An artificial hand is fitted to its wrist by this ring, and 20 are needed a year. On the wrist side a flange offers a 35.95 mm pilot, 5.6 mm long, with a 2.8 mm groove centred 3 mm from the flange's face, and a 3 mm pin on a 23 mm radius standing 3.4 mm out of that face. On the other side the hollow hand begins 6 mm from the face, with a 47.2 mm bore 13.5 mm deep. The ring must also hold a gas nipple on the axis, with a 6 mm body whose shoulder seats 6.5 mm from the face. The ring shows and is handled when the hand is changed, must stay under 65 mm across, and passes a twist of 3.5 N m.

Three jobs share one axis, so I turn them in one piece from 6061 bar and anodise it. A 59 mm rim, 6 mm wide, covers the joint and is knurled for the fingers. Its 36 mm bore slides on the pilot, a 3.1 mm hole takes the pin, and three M2.5 set screws through the rim enter the pilot's groove.

Behind the rim a 47 mm cuff, 13 mm long, fills the hand's bore. A 2 mm radial pin and two M2.5 screws hold the hand on it. If the pin took the whole twist it would carry 3.5 / 0.0235 = 149 N, or 47 MPa in shear.

A 2.5 mm web across the middle carries the nipple in a 6 mm bore. Six 10 mm holes through the web take out about 3 g. The cuff is bored to 40 mm, which leaves a 3.5 mm wall for the screw threads.

The model, in build123d:

```python
"""Hand ring. Its large diameter is knurled, and its web carries the gas nipple."""

import math
from build123d import *

EDGE = 0.3  # chamfer where a section names none; this ring's is 0.5
PRESS = 0.02
PITCH = {2: 0.4, 2.5: 0.45, 3: 0.5}
NIPPLE_D = 6
WEB_AT = 6.5
WEB_T = 2.5
WEB_HOLE = 10
WEB_HOLE_R = 11.5
STOP_R = 23
STOP_D = 3
STOP_ANGLE = -90
PILOT_D = 36
KNURL_D = 59
KNURL_L = 6
CUFF_D = 47
CUFF_L = 13
KNURL_SCREW_ANGLES = (-9, 111, -129)
KNURL_TEETH, KNURL_DEPTH = 180, 0.2
HAND_SCREW_X = 9
HAND_SCREW_ANGLES = (-67, 113)
HAND_PIN_X = 5
HAND_PIN_ANGLE = 18
PLUS_Z, MINUS_Z = Vector(0, 0, 1), Vector(0, 0, -1)


def around(r, angle, z=0):
    return Vector(r * math.sin(math.radians(angle)), r * math.cos(math.radians(angle)), z)


def eased(section, edge=EDGE):
    """The section, drawn anticlockwise, with a chamfer on each square outside corner that isn't marked "sharp"."""
    corners, out = [Vector(p[0] / 2, p[1]) for p in section], []
    for k, here in enumerate(corners):
        back, on = corners[k - 1] - here, corners[(k + 1) % len(corners)] - here
        square = here.X > 0 and len(section[k]) == 2 and on.normalized().cross(back.normalized()).Z > 0.99
        size = min(edge, 0.4 * back.length, 0.4 * on.length)
        out += [here + back.normalized() * size, here + on.normalized() * size] if square else [here]
    return [(round(2 * p.X, 3), round(p.Y, 3)) for p in out]


def half_section(section):
    with BuildSketch(Plane.XZ, mode=Mode.PRIVATE) as half:
        Polygon(*[(d / 2, z) for d, z in section], align=None)
    return half.sketch


def hole(at, along, d, depth, **more):
    """A drilled hole. More: flat (bottom), ream, sink (countersink diameter), tap (thread) with tap_depth."""
    return dict(at=Vector(at), along=Vector(along), d=d, depth=depth, **more)


def tapped(at, along, size, length, depth=None, **more):
    return hole(at, along, round(size - PITCH[size], 2), depth or length + 2 * PITCH[size], tap=size, tap_depth=length, **more)


def drills(holes):
    """The metal that these holes take away."""
    tools = []
    for h in holes:
        point = 0 if h.get("flat") else 0.3 * h["d"]
        mouth = h.get("tap", h["d"])
        side = [(h["sink"], 0), (mouth, (h["sink"] - mouth) / 2)] if "sink" in h else [(mouth, 0)]
        side += [(mouth, h["tap_depth"]), (h["d"], h["tap_depth"])] if "tap" in h else []
        outline = Face(Wire.make_polygon([(d / 2, 0, z) for d, z in [(0, 0), *side, (h["d"], h["depth"]), (0, h["depth"] + point)]]))
        seam = PLUS_Z if abs(h["along"].Z) < 1e-6 else None
        tools.append(Plane(h["at"], x_dir=seam, z_dir=h["along"]).location * Solid.revolve(outline, 360, Axis.Z))
    return tools


HAND_RING = eased([(PILOT_D, 0), (KNURL_D, 0), (KNURL_D, KNURL_L), (CUFF_D, KNURL_L), (CUFF_D, KNURL_L + CUFF_L), (CUFF_D - 3, KNURL_L + CUFF_L), (CUFF_D - 7, KNURL_L + CUFF_L - 2.5),
                   (CUFF_D - 7, WEB_AT + WEB_T), (NIPPLE_D, WEB_AT + WEB_T, "sharp"), (NIPPLE_D, WEB_AT, "sharp"), (PILOT_D, WEB_AT)], 0.5)
WEB_HOLES = [hole(around(WEB_HOLE_R, a, WEB_AT + WEB_T), MINUS_Z, WEB_HOLE, WEB_T + 0.5, flat=True) for a in range(0, 360, 60)]
HAND_RING_HOLES = [
    hole(around(STOP_R, STOP_ANGLE), PLUS_Z, STOP_D + 0.1, 4.2),
    *[tapped(around(KNURL_D / 2, a, KNURL_L / 2), -around(1, a), 2.5, 12.5) for a in KNURL_SCREW_ANGLES],
    *[tapped(around(CUFF_D / 2, a, KNURL_L + HAND_SCREW_X), -around(1, a), 2.5, 5.5) for a in HAND_SCREW_ANGLES],
    hole(around(CUFF_D / 2, HAND_PIN_ANGLE, KNURL_L + HAND_PIN_X), -around(1, HAND_PIN_ANGLE), 2 - PRESS, 6, ream=True)]

with BuildPart() as knurled:
    revolve(half_section(HAND_RING), Axis.Z)
    with BuildSketch():
        with PolarLocations(KNURL_D / 2 - KNURL_DEPTH, KNURL_TEETH):
            Polygon((0, 0), (0.3, -0.4), (0.3, 0.4), align=None)
    extrude(amount=KNURL_L, mode=Mode.SUBTRACT)
    add(drills(HAND_RING_HOLES + WEB_HOLES), mode=Mode.SUBTRACT)

result = knurled.part
```
